This panel closes the upper front of a cleaning robot. Positions are from the centre line and the floor, in mm.

- It lies flat on the side panels' returns, which leave ±150 open.
- A laser scanner needs everything below 386 clear. The top edge hides behind the hood's lip, which ends at 783.
- Two cameras look out on the centre line at 431 and 747. Their 9 mm lenses are centred up to 32 to each side, 8 behind the panel, and need a view of 40° sideways and 30° up and down. A clear window, 110 x 38 and 1.5 thick, is bonded behind each opening and keeps splashes out.
- M4 screws hold it at ±182, height 406. The hood's hinges clamp it with M5 screws at ±162 and ±188, height 763.
- A G1/2 water coupling sits 124 left, at 675.
- Light strips 12 wide are bonded on at ±204, from 505 to 745, with leads entering at 700.
- Splash water; 200 a year.

Everything this panel meets lies in one plane, so it stays a flat sheet: 2 mm aluminium, laser cut, edges brushed and powder coated. It needs no forming tool.

It is 420 mm wide because the light strips reach 210 mm from the centre, and they need backing over their full width. That also covers the 150 mm edges of the side returns by 60 mm. It runs from 386 mm, the edge of the scanner's view, to 789 mm, 6 mm up behind the hood's lip.

The camera openings are 96 x 24 mm with 8 mm corners. An outer lens has 11.5 mm beside it and 7.5 mm above it. Over the 10 mm to the panel's front face that gives 49° and 37°.

The coupling's hole is 21.5 mm. The fixing holes are 4.5 and 5.5 mm, plain clearance for M4 and M5, and the lamp leads pass through 5 mm holes.

The model, in CadQuery:

```python
"""Front upper panel."""

import cadquery as cq

SIDES = (-1, 1)
CLEAR = {3: 3.4, 4: 4.5, 5: 5.5, 6: 6.6, 8: 9, 10: 11}  # clearance holes, ISO 273
SKIN = 2
PANEL_TOP = 789
END_HALF = 210
END_SCREW_Y = 182
SLIT_Z = (361, 386)
LIGHT_Y = 204
LAMP_LEAD_Z = (700, 675)
LAMP_LEAD_HOLE = 5
HINGE_Y = 175
HINGE_SCREW_PITCH = 26
HINGE_SCREW_Z = 763
PLATE = 3
SHELF_Z = 391
ROOF_Z = 790
TANK_Y = 124
FILL_AT = (0, 284)
FILL_THREAD = 21
CAMERA_RISE = 40
WINDOW = (96, 24)

# Places in (y, z)
SHELF_SCREWS = [(s * END_SCREW_Y, SHELF_Z + 15) for s in SIDES]
HINGE_SCREWS = [(s * HINGE_Y + k * HINGE_SCREW_PITCH / 2, HINGE_SCREW_Z) for s in SIDES for k in SIDES]
CAMERA_WINDOWS = [(0, SHELF_Z + CAMERA_RISE), (0, ROOF_Z - PLATE - CAMERA_RISE)]
FILL_PLACE = (-TANK_Y + FILL_AT[0], SHELF_Z + FILL_AT[1])
LAMP_LEADS = [(s * LIGHT_Y, LAMP_LEAD_Z[0]) for s in SIDES]

windows = (
    cq.Workplane("YZ")
    .pushPoints(CAMERA_WINDOWS)
    .rect(*WINDOW)
    .extrude(5, both=True)
    .edges("|X")
    .fillet(8)
)

result = (
    cq.Workplane("YZ")
    .moveTo(0, (SLIT_Z[1] + PANEL_TOP) / 2)
    .rect(2 * END_HALF, PANEL_TOP - SLIT_Z[1])
    .extrude(-SKIN)
    .edges("|X")
    .fillet(2)
    .cut(windows)
    .pushPoints(SHELF_SCREWS)
    .hole(CLEAR[4])
    .pushPoints(HINGE_SCREWS)
    .hole(CLEAR[5])
    .pushPoints(LAMP_LEADS)
    .hole(LAMP_LEAD_HOLE)
    .pushPoints([FILL_PLACE])
    .hole(FILL_THREAD + 0.5)  # G1/2
)
```
